At each end of a servo motor's magnet rotor, something must offer metal that can be drilled away to balance it, without giving the magnets' flux a short way round. It sits on the same 30.02 mm steel shaft seat as the rotor core, directly against the core's end, with 4 mm of seat in front of the core and 5 mm behind it. The magnets reach 58.4 mm in diameter, and the stator's bore round them is 60 mm. It must stay fast at 3,525 rpm with the rotor at about 125 °C, and 12,000 are wanted a year.

Steel against the magnets' ends would short their flux, so the disc is aluminium, 6061-T6. It is a plain ring, turned from thick-walled tube to save boring out the middle.

The outside is 58.4 mm, level with the magnets. That puts the drilled holes as far out as possible, where each gram counts most, and leaves 0.8 mm to the stator. The thickness is 4 mm, which fills the seat in front of the core.

Aluminium grows faster than the steel seat, so the grip has to be generous. The bore is 29.96 mm, 0.06 mm under the seat. At 125 °C about 0.035 mm of that is lost and 0.025 mm remains. Warmed to 150 °C for fitting, the ring opens by about 0.09 mm and slides on without force.

The model, in FreeCAD:

```python
"""Balancing disc. Each rotor is balanced by drilling into its two discs; those holes are left out."""

import FreeCAD as App
import Part
from FreeCAD import Vector

CORE_SEAT_D = 30
CORE_GRIP, DISC_GRIP = 0.02, 0.06  # core and discs go on at 150 C, without force; the aluminium discs keep 0.025 when hot
DISC_BORE = CORE_SEAT_D + CORE_GRIP - DISC_GRIP
MAGNET_D = 58.4
DISC_T = 4
DISC_EDGE = 0.4
bore = DISC_BORE
outside = MAGNET_D
width = DISC_T
edge = DISC_EDGE

part = Part.makeCylinder(outside / 2, width).cut(Part.makeCylinder(bore / 2, width))
if edge:
    part = part.makeChamfer(edge, [e for e in part.Edges if isinstance(e.Curve, Part.Circle)])

result = part
Part.show(result)
```
